- Holds the free end of a wound mains cord on the roof of a portable blower. The user presses the cord in and pulls it out by hand at every job.
- Cord: round, 8.4 mm, PVC jacket.
- Seat: a pocket 18.6 x 17.6 mm in the sloping roof, 1 to 5 mm deep, with a flat floor. In its middle is a cored hole for a 4 mm screw, whose head is 7.6 mm across and 3.3 mm high.
- The cord must not rub on the screw.
- Damp, cold vans and knocks.
- 20,000 a year.

Repeated snapping calls for a tough, springy plastic, so the clip is injection moulded in PA6.

Its base, 18 x 17 mm, fills the pocket, so one screw is enough and the clip can't turn. Two jaws rise to 17.5 mm. They hold the cord in a 7.8 mm seat, 0.6 mm under the cord's size, so it is pinched. The mouth narrows to 6.8 mm; above that it flares to guide the cord in.

Each jaw gives 0.8 mm as the cord passes. For a jaw 2 mm thick and 11 mm long that is a strain of 1.5 x 2 x 0.8 / 11² = 2%, before the jacket yields.

The seat's centre is 11 mm up. The screw head ends at 5.8 mm, so it stays 1 mm below the cord. An 8.6 mm way between the jaws lets head and driver through. The profile is pulled along the jaws, and a side pin forms the screw's way.

CAD program (FreeCAD, mm):

```python
"""Cord clip. Built with its jaws along z and opening to +y."""

from math import copysign, radians, tan

import FreeCAD as App
import Part
from FreeCAD import Vector

DRAFT = 1
RIB_DRAFT = 0.5
SMALL, LARGE = 4, 4.8  # thread-forming screws
CLEAR = {SMALL: 4.5, LARGE: 5.4}
CLIP_W = 18
CLIP_L = 17
CLIP_H, CLIP_T, CLIP_GRIP, CLIP_CORD, CLIP_GAP = 17.5, 2.5, 7.8, 11, 6.8  # the jaws pinch the cord above the screw's head


def rounded(corners, offset, z):
    """A closed wire through corners (x, y, radius), counterclockwise, offset outwards at height z."""
    points = [Vector(x, y, z) for x, y, _ in corners]
    arcs = []
    for i, (_, _, radius) in enumerate(corners):
        before = (points[i] - points[i - 1]).normalize()
        after = (points[(i + 1) % len(points)] - points[i]).normalize()
        n1 = Vector(before.y, -before.x, 0)
        n2 = Vector(after.y, -after.x, 0)
        # the radius is negative in an inside corner
        r = copysign(radius, before.cross(after).z)
        centre = points[i] - (n1 + n2) * (r / (1 + n1.dot(n2)))
        middle = (n1 + n2).normalize()
        arcs.append([centre + n * (r + offset) for n in (n1, middle, n2)])
    edges = []
    for i, (start, middle, end) in enumerate(arcs):
        edges.append(Part.LineSegment(arcs[i - 1][2], start).toShape())
        edges.append(Part.Arc(start, middle, end).toShape())
    return Part.Wire(edges)


def clip_pin():
    """The screw's hole and the room for its head, along +y."""
    root = 8.6 / 2 + (CLIP_H + 1 - CLIP_T) * tan(radians(DRAFT))
    z = CLIP_L / 2
    profile = Part.makePolygon([
        Vector(0, 0, z),
        Vector(CLEAR[SMALL] / 2, 0, z),
        Vector(CLEAR[SMALL] / 2, CLIP_T, z),
        Vector(8.6 / 2, CLIP_T, z),
        Vector(root, CLIP_H + 1, z),
        Vector(0, CLIP_H + 1, z),
        Vector(0, 0, z),
    ])
    return Part.Face(profile).revolve(Vector(0, 0, z), Vector(0, 1, 0), 360)


half, lip = CLIP_W / 2, CLIP_GAP / 2
side = [(half, 0, 1), (half, 7, 3), (lip + 2.4, CLIP_CORD, 2), (lip + 2.1, CLIP_H - 4, 2), (lip + 4, CLIP_H, 0.4), (lip + 1.9, CLIP_H, 0.4),
        (lip, CLIP_H - 4, 1), (lip - 0.5, CLIP_CORD - 2.4, 0.5), (half - 2, 6, 1), (half - 2, CLIP_T, 1)]
section = side + [(-x, y, r) for x, y, r in side[::-1]]

# the section has its nominal size at half the clip's length
spread = CLIP_L / 2 * tan(radians(RIB_DRAFT))
grip = Part.makeCone(CLIP_GRIP / 2 - spread, CLIP_GRIP / 2 + spread, CLIP_L, Vector(0, CLIP_CORD, 0))
clip = Part.makeLoft([rounded(section, spread, 0), rounded(section, -spread, CLIP_L)], True, True)
clip = clip.cut(grip).cut(clip_pin()).removeSplitter()

result = clip
Part.show(result)
```
